- One segment of a jointed finger that serves as a stiff paddle when straight and as a gripper when curled. Seventy a year, used under water.
- Hinge pins are coiled spring pins, Ø2 × 24 mm and up to 2.28 mm across where free, 26 mm apart along the finger. Neighbouring fingers lie at 26.5 mm pitch.
- The segment before it offers a slot 9.5 mm wide. The one after it brings a tongue 9 mm wide with a 6.5 mm nose radius.
- Each hinge moves from straight to 60°, and must stop firmly at both ends. At straight, neighbouring segments meet 8.6 mm beyond the hinge's pin, toward the fingertip, from 4 mm above the pin line upward.
- Two 0.8 mm tendons pass through, 4.5 mm either side of the pin line. The closing one pulls up to 35 N, limited by a spring. The opening one has no spring: the servo's rated 0.96 N m on a 7.5 mm sheave radius can pull it with 960/7.5 = 128 N.
- Each hinge has a return spring: Ø6.8 × 3.8 mm, legs 11 mm long.
- The same piece must serve right and left hands. The spring lies toward opposite edges of the two paddles, but in both on the right, seen from the palm with the finger's back up.
- Tendons are threaded by hand.

Seventy small pieces with crossing ducts, pockets and stops would need costly tools or many set-ups, so they are sintered in PA12 and only the pin holes are drilled.

A 9 mm tongue at one end and a 9.5 mm fork at the other leave 0.25 mm a side. The pin is tight in the fork and runs in a 2.4 mm hole in the tongue, where the closing tendon's 35 N presses with 35/(2 × 9) = 1.9 MPa, and the opening one's 128 N with 128/(2 × 9) = 7.1 MPa. PA12 yields near 45 MPa and bears both.

The stops are part of the shape. A lip on the fork's back meets the next shoulder at straight, so the opening tendon can hold the paddle stiff. A chin under the slot meets the next tongue at 60°.

Tendons run in 1.6 mm ducts, and 5 mm eyes midway let a hook reach them. The fork has one spring pocket. The link goes into either hand the same way up, so the spring's leg always lies on that pocket's side. The shoulder behind the tongue has leg pockets on both sides, and the other one stays empty.

At 26 mm wide it leaves 0.5 mm to the next finger.

The model, in build123d:

```python
"""Finger link."""

import math
from build123d import *

PIN_D = 2
PIN_RUN = 2.4
TENDON_D, TENDON_ARM, DUCT_D, DUCT_MOUTH = 0.8, 4.5, 1.6, 1  # the duct begins close behind its pin, so that 60 degrees take 4.7 of either tendon
LINK_W = 26
BASE_H = 8
LINK_L = 26
LINK_H = 7
TONGUE_W = 9
TONGUE_R = 6.5
SHOULDER = 8.6
HINGE_PLAY = 0.25
FORK_DEPTH = TONGUE_R + 0.6
KNOT_D = 5
HINGE_STOP = 60  # a chin in each fork ends its hinge's curl
RETURN_SEAT = 4.2
RETURN_LEG = 11
RETURN_ROOM = 3.5
LIP_Z = 4  # a lip on the back of each fork stops its hinge at straight, so that the opening tendon stiffens the flipper
UP = (Align.CENTER, Align.CENTER, Align.MIN)
CUT = Mode.SUBTRACT


def facing(origin, z, x=None):
    return Plane(origin=origin, z_dir=z, x_dir=x).location


def block(xs, ys, zs, mode=Mode.ADD):
    with Locations((sum(xs) / 2, sum(ys) / 2, sum(zs) / 2)):
        Box(abs(xs[1] - xs[0]), abs(ys[1] - ys[0]), abs(zs[1] - zs[0]), mode=mode)


def boss(d, start, end, mode=Mode.ADD):
    along = Vector(end) - Vector(start)
    with Locations(facing(start, along)):
        Cylinder(d / 2, along.length, align=UP, mode=mode)


def hole(d, start, end):
    boss(d, start, end, CUT)


def tongue(x, y, to):
    """A hinge tongue round the pin at x, reaching to the link's body. A groove leads the tendons round it into their ducts."""
    way = math.copysign(1, to - x)
    with BuildSketch(Plane.XZ.offset(-y)) as cheek:
        with Locations((x, 0)):
            Circle(TONGUE_R)
        with Locations(((x + to) / 2, 0)):
            Rectangle(abs(to - x), 2 * TONGUE_R)
    with BuildSketch(Plane.XZ.offset(-y)) as groove:
        with Locations((x + way * (DUCT_MOUTH - TONGUE_R), 0)):
            Rectangle(2 * TONGUE_R, 3 * TONGUE_R)
        with Locations((x + way * TONGUE_R, 0)):
            SlotCenterToCenter(2 * TONGUE_R, 2 * TENDON_ARM - TENDON_D, mode=CUT)
    with BuildPart() as part:
        extrude(cheek.sketch, amount=TONGUE_W / 2, both=True)
        extrude(groove.sketch, amount=DUCT_D / 2 + 0.1, both=True, mode=CUT)
        hole(PIN_RUN, (x, y - TONGUE_W, 0), (x, y + TONGUE_W, 0))
    return part.part


FORK_W = TONGUE_W + 2 * HINGE_PLAY
RETURN_Y = (FORK_W + RETURN_SEAT) / 2  # a return spring's middle, beside its tongue


def spring_pocket(x0, x1, y):
    block((x0, x1), (y - RETURN_SEAT / 2, y + RETURN_SEAT / 2), (-RETURN_ROOM, RETURN_ROOM), CUT)


def leg_pockets(x, shoulder, y=0, sides=(-1, 1)):
    """In the shoulder behind the tongue at x, for the return spring's leg; the fork before this link has its spring on the -y side, and the +y pocket stays empty."""
    for s in sides:
        spring_pocket(shoulder, x + math.copysign(RETURN_LEG + 0.3, shoulder - x), y + s * RETURN_Y)


def fork(x, way, h):
    """The slot for the neighbour's tongue with its chins, the return spring's pocket in one prong, and the pin's holes."""
    block((x - way * FORK_DEPTH, x + way * 2 * BASE_H), (-FORK_W / 2, FORK_W / 2), (-2 * BASE_H, 2 * BASE_H), CUT)
    stop = math.radians(HINGE_STOP)
    flank = [((TONGUE_R + z * math.cos(stop)) / math.sin(stop), z) for z in (-4.8, -h)]  # the tongue's, at the stop
    with BuildSketch(Plane.XZ) as chin:
        Polygon(*[(x - way * back, z) for back, z in [(FORK_DEPTH, -2.5), *flank, (FORK_DEPTH, -h)]][::-way], align=None)
    extrude(chin.sketch, amount=FORK_W / 2, both=True)
    extrude(chin.sketch, amount=DUCT_D / 2 + 0.2, both=True, mode=CUT)
    spring_pocket(x - way * (RETURN_LEG + 0.3), x + way * 2 * BASE_H, -RETURN_Y)
    block((x + way * 4, x + way * 2 * BASE_H), (-FORK_W / 2, FORK_W / 2 - 2 * RETURN_Y), (-2 * BASE_H, 0), CUT)  # its leg swings here
    hole(PIN_D, (x, -LINK_W, 0), (x, LINK_W, 0))


def lip(x, reach, h):
    """The outline of a fork's stop, in a side view: from the pin at x to the neighbour's shoulder."""
    corners = [(x, 0), (x + math.copysign(h - 1, reach), 0), (x + reach, LIP_Z), (x + reach, h), (x, h)]
    Polygon(*corners[::1 if reach > 0 else -1], align=None)


def ducts(x0, x1, y=0):
    for s in (-1, 1):
        hole(DUCT_D, (x0, y, s * (TENDON_ARM + 0.05)), (x1, y, s * (TENDON_ARM + 0.05)))


def threading_eyes(x, h):
    for s in (-1, 1):
        hole(KNOT_D, (x, 0, s * (TENDON_ARM - 1.2)), (x, 0, s * (h + 1)))


lead0 = LINK_W / 2
lead1 = LINK_W / 2

hinge = tongue(0, 0, SHOULDER)
with BuildPart() as part:
    with BuildSketch(Plane.XZ):
        with Locations((LINK_L, 0)):
            Circle(LINK_H)
        with Locations(((SHOULDER + LINK_L) / 2, 0)):
            Rectangle(LINK_L - SHOULDER, 2 * LINK_H)
        lip(LINK_L, SHOULDER, LINK_H)
    extrude(amount=LINK_W / 2, both=True)
    if lead1 < lead0:
        with BuildSketch():
            Polygon((SHOULDER, lead0), (LINK_L + SHOULDER, lead1), (LINK_L + SHOULDER, LINK_W), (SHOULDER, LINK_W), align=None)
        extrude(amount=2 * LINK_H, both=True, mode=CUT)
    sides = [f for f in part.faces().filter_by(GeomType.PLANE) if abs(f.normal_at().Y) > 0.9]
    fillet([e for f in sides for e in f.edges() if e.center().X > SHOULDER + 0.1], 1.2)
    add(hinge)
    fork(LINK_L, 1, LINK_H)
    leg_pockets(0, SHOULDER, sides=(-1, 1) if lead0 == LINK_W / 2 else (-1,))
    ducts(DUCT_MOUTH, LINK_L)
    threading_eyes((SHOULDER + LINK_L - TONGUE_R) / 2 - 0.3, LINK_H)

result = part.part
```
